A crawler's wall probe is a tube that hangs behind an upright stem. This part joins the two and lets the sensor's lead through.

- Stem: a flat 16 mm wide and 36.2 mm high, below a step that the part must clear, with an 8 mm lead hole in its middle and clearance holes for M3 screws on a 14 x 14 mm square.
- Tube: 35 mm outside, 25 mm bore, which can still be opened at its mouth for a thread of nominal 30 mm. It may start up to 20 mm behind the flat.
- Lead: 2 mm core in a rubber bush, 9.2 mm across before fitting.
- Keep within 40 mm diameter, for the pipe's wall is near.
- Load at the stem: 12 N from the sensor's weight.
- 5 m of water; both joints must be tight and come apart.
- 48 a year.

Everything but the four screws lies on one axis, so the head is turned from 6061 and then drilled and tapped.

Towards the stem it is a 36 mm flange, 14 mm thick. Four M3 threads, 7 mm deep, end blind inside it, so no water follows them. Between them and the lead hole a face groove takes a 10 x 1.5 O-ring. The groove's outside is 13.5 mm, which just fits on the 16 mm flat.

Towards the tube a spigot 10.5 mm long carries an O-ring, 1.5 mm from the shoulder, and then 7 mm of M30 x 1 thread. The tube's mouth must have a smooth land for the ring: 30.3 mm bore to a depth of 3.5 mm, with a lead-in that opens to 31.3 mm over the first 1.5 mm. The tube's thread starts behind this land, in a 29 mm bore. The thread holds and the ring seals, so the joint opens by hand tools and needs no sealant.

The bore is 8 mm. It squeezes the 9.2 mm bush onto the lead's core, as a second barrier if the outer lead is cut.

CAD program (FreeCAD, mm):

```python
"""Probe head. z runs back from the stem's flat."""

from math import radians, tan
import FreeCAD as App
import Part
from FreeCAD import Vector

SIDES = (1, -1)
PITCH = {2: 0.4, 2.5: 0.45, 3: 0.5, 4: 0.7, 5: 0.8, 6: 1, 8: 1.25, 10: 1.5, 12: 1, 16: 1.5, 20: 1.5}
GROOVE = {1.5: (2, 1.15), 2: (2.65, 1.5)}  # width and depth for an O-ring's cord
PROBE_D = 36
PROBE_HEAD_L = 14
PROBE_SCREWS = [(a * 7, b * 7) for a in SIDES for b in SIDES]


def turn(*points):
    """Revolves a half section of (diameter, z) points about z."""
    section = [Vector(d / 2, 0, z) for d, z in points]
    face = Part.Face(Part.makePolygon(section + section[:1]))
    return face.revolve(Vector(0, 0, 0), Vector(0, 0, 1), 360)


def core(d):
    """The tap drill."""
    size = d - PITCH[d]
    return round(size + 0.001, 2 if size < 3 else 1)


def tapped(spots, d, depth):
    """Blind threads, drilled three pitches deeper."""
    drill, bottom = core(d), depth + 3 * PITCH[d]
    tip = bottom + drill / 2 * tan(radians(20))
    cutter = turn((0, 0), (d, 0), (d, depth), (drill, depth), (drill, bottom), (0, tip))
    return [cutter.translated(Vector(x, y, 0)) for x, y in spots]


def groove(bore, cord):
    """A face groove for an O-ring."""
    width, depth = GROOVE[cord]
    outer = Part.makeCylinder((bore + cord + width) / 2, depth)
    return outer.cut(Part.makeCylinder((bore + cord - width) / 2, depth))


def ring_groove(d, z, cord):
    """A groove for an O-ring that seals on diameter d, in the shaft."""
    width, depth = GROOVE[cord]
    root, mouth = d - 2 * depth, d + 1
    return turn((root, z - width / 2), (mouth, z - width / 2), (mouth, z + width / 2), (root, z + width / 2))


PROBE_THREAD = 30
PROBE_THREAD_L = 7
RING_LEAD = 1.5
RING_GAP = 0.3
PROBE_RING, PROBE_LAND = RING_LEAD + GROOVE[1.5][0] / 2, RING_LEAD + GROOVE[1.5][0]
PROBE_SPIGOT = PROBE_LAND + PROBE_THREAD_L
CHAMFER = 0.6

end = PROBE_HEAD_L + PROBE_SPIGOT
head = turn(
    (8, 0),
    (PROBE_D - 2 * CHAMFER, 0),
    (PROBE_D, CHAMFER),
    (PROBE_D, PROBE_HEAD_L),
    (PROBE_THREAD, PROBE_HEAD_L),
    (PROBE_THREAD, end - CHAMFER),
    (PROBE_THREAD - 2 * CHAMFER, end),
    (8, end),
)
head = head.cut(ring_groove(PROBE_THREAD + RING_GAP, PROBE_HEAD_L + PROBE_RING, 1.5))
head = head.cut(tapped(PROBE_SCREWS, 3, 7))
head = head.cut(groove(10, 1.5))

result = head
Part.show(result)
```
